Job: the sliding column of a crate gripper. The hoist pulls it up 80 mm over a fixed post, and it takes the operator's steering. Heights are from the top of the beam that the post stands on.

- Plastic pads on the post guide it, 28.7 mm across their faces. Shims suit any bore from 28.1 to 29.9 mm. The lower pads span 86.5 to 110.5 mm and must stay covered at full lift.
- A welded cap closes the top, its shoulder at 224 mm with the column down. Its square pilot is 30.9 mm, 2 high, corner radius 3.5. It carries a long screw down the post, so it must sit true to the bore.
- Rod lugs are welded left and right at 37 mm, and a latch block in front at 45 mm.
- A valve bracket clamps front and rear at 184 mm, with M6 bolts on a 46 mm square.

Loads: 620 N pull and 40 N m of twist. 30 a year, wiped damp.

A 35 x 3 square tube in 304 has a 29 mm bore, in the middle of what the shims can correct after welding. Its flat sides take lugs, block and clamp directly, and it passes between the clamp bolts with 5 mm to spare. The 3 mm wall is there for the clamp's squeeze; the 620 N pull is small for this section.

Sawn and faced to 220 mm, the column ends 4 mm above the beam when down. At full lift its lower end is at 84 mm, so the lower pads stay covered by 2.5 mm.

The cap's alignment decides whether the long screw rubs in the post. So the top end and a 31 mm square seat, 2.5 deep, are milled in one set-up, true to the bore. The pilot has 0.05 mm a side and doesn't touch the seat's floor, so the cap bears on the milled end. A 5 mm breather goes through the left wall.

The part in OpenSCAD (millimetres):

```openscad
// Column. z = 0 is its lower end, 4 mm above the top of the beam when the column is down.

$fn = 96;

// Tubes: [side, wall, corner radius]
SLEEVE_TUBE = [35, 2, 4];  // jaw arms, bought without an inside seam
COLUMN_TUBE = [35, 3, 4];  // likewise; it bears the pendant's clamp
SLEEVE = SLEEVE_TUBE[0];
COLUMN_L = 220;

// milled with the column's end, it keeps the stop bolt on the post's axis
CAP_SEAT_W = 31;
CAP_SEAT_H = 2.5;
CAP_SEAT_R = 3.5;

// in the column's left wall
BREATHER_D = 5;
BREATHER_Y = -8;
BREATHER_UP = 122;

eps = 0.01;

module rounded_square(side, radius) {
    offset(r = radius)
        square(side - 2 * radius, center = true);
}

module tube_section(size) {
    side = size[0];
    wall = size[1];
    radius = size[2];
    difference() {
        rounded_square(side, radius);
        rounded_square(side - 2 * wall, radius - wall);
    }
}

module column() {
    difference() {
        linear_extrude(COLUMN_L)
            tube_section(COLUMN_TUBE);

        // cap seat
        translate([0, 0, COLUMN_L - CAP_SEAT_H])
            linear_extrude(CAP_SEAT_H + eps)
                rounded_square(CAP_SEAT_W, CAP_SEAT_R);

        // breather
        translate([0, BREATHER_Y, BREATHER_UP])
            rotate([0, -90, 0])
                cylinder(d = BREATHER_D, h = SLEEVE);
    }
}

column();
```
